In parallel with a fuse's main elements runs a weak circuit that fires its trip pin. This part is most of it. The rest of the circuit has about 0.7 ohm, and I want at least 3 ohms in all, so that it takes under 1 per cent of the load current. After firing it has to break 36 kV itself, for which it needs at least 1.1 m of conductor in sand.

It lies in the 22 mm bore of a ceramic core. Datum is its front end, 5 mm deep on the axis in a connector barrel of 0.8 mm bore, which is crimped on it. At the far end it is welded along a flat copper tag, 10 mm from the axis, from 436 to 454 mm. It is drawn through the core from the front, and then sand is poured in round it; leave 4 mm to the core's wall over the first 405 mm. It runs at 185 °C. One per link, so 20,000 a year.

Over 1.1 m of wire has to fit in 454 mm, so it is wound as an open coil. I take 0.5 mm manganin, whose resistance hardly changes with heat: 1.24 m of it has about 2.8 ohms, which brings the circuit to 3.5.

Thirty-five turns on a 10 mm mean diameter at 11 mm pitch hold 1.17 m. The pitch leaves nearly 10 mm of sand between turns, so an arc can't easily jump them. The coil is 10.5 mm across and stays over 4 mm from the core's wall.

The front end is a straight lead on the axis for the crimp, which then cranks out to the coil. At the other end the tail steps outward until it lies along the tag's face, ready for spot welds. It still passes through the bore. All cranks have 2 mm radii, so one run on a wire bender makes the piece.

The part in CadQuery (millimetres):

```python
"""Striker coil. Resistance wire: a lead for the connector, an open coil, and a cranked tail that passes the core's bore and lies along the tag."""

from math import atan2, cos, pi, sin, sqrt
import cadquery as cq

body_l = 537
contact_l = 33
lid_t = 1
recess_h = 2
well_h = 2.5
recess_z = contact_l - recess_h
core_l = 516
tag_l = 20
tag_at = 10
pin_out = 35
collar_l = 4
buffer_l = 10
base_l = 4.5
spring_l = 43
seal_t = 3
seal_squeeze = 0.6
washer_t = 3
wire_d = 0.5
run_up = 1
stroke = pin_out + recess_h + run_up
housing_l = well_h + stroke + buffer_l + collar_l + spring_l
floor_z = recess_z - lid_t - housing_l
seal_z = floor_z - base_l
washer_z = seal_z - seal_t + seal_squeeze - washer_t
sleeve_l = 13
barrel_l = 7
barrel_depth = 5
coil_wire, coil_d, coil_turns, coil_pitch = wire_d, 10, 35, 11
coil_r, coil_lead, coil_top, coil_foot = 2, 10, 20, 5
coil_z = washer_z - sleeve_l - barrel_l + barrel_depth
coil_l = coil_z + (body_l + core_l) / 2 + tag_l
coil_slope = atan2(pi * coil_d, coil_pitch)
coil_aside = coil_r * (1 - cos(coil_slope))
tail_at = sqrt((tag_at - coil_wire / 2) ** 2 - (2 * coil_aside) ** 2)

r, aside, down, foot = coil_d / 2, coil_aside, coil_r * sin(coil_slope), coil_top + coil_turns * coil_pitch


def bent(points):
    wire = cq.Wire.makePolygon([cq.Vector(*p) for p in points])
    return wire.fillet(coil_r).Edges()


lead = bent([(0, 0, 0), (0, 0, -coil_lead), (0, r, -coil_lead - r), (0, r, down - coil_top)])
bend_in = cq.Edge.makeTangentArc(
    cq.Vector(0, r, down - coil_top), cq.Vector(0, 0, -1), cq.Vector(aside, r, -coil_top)
)
turns = (
    cq.Wire.makeHelix(coil_pitch, coil_turns * coil_pitch, r)
    .rotate(cq.Vector(0, 0, 0), cq.Vector(1, 1, 0), 180)
    .translate(cq.Vector(aside, 0, -coil_top))
    .Edges()
)
bend_out = cq.Edge.makeTangentArc(
    cq.Vector(aside, r, -foot),
    cq.Vector(sin(coil_slope), 0, -cos(coil_slope)),
    cq.Vector(2 * aside, r, -foot - down),
)
tail = bent(
    [
        (2 * aside, y, -z)
        for y, z in (
            (r, foot + down),
            (r, foot + coil_foot),
            (tail_at, foot + coil_foot + tail_at - r),
            (tail_at, coil_l),
        )
    ]
)
path = cq.Wire.assembleEdges([*lead, bend_in, *turns, bend_out, *tail])

result = cq.Workplane("XY").circle(coil_wire / 2).sweep(path)
```
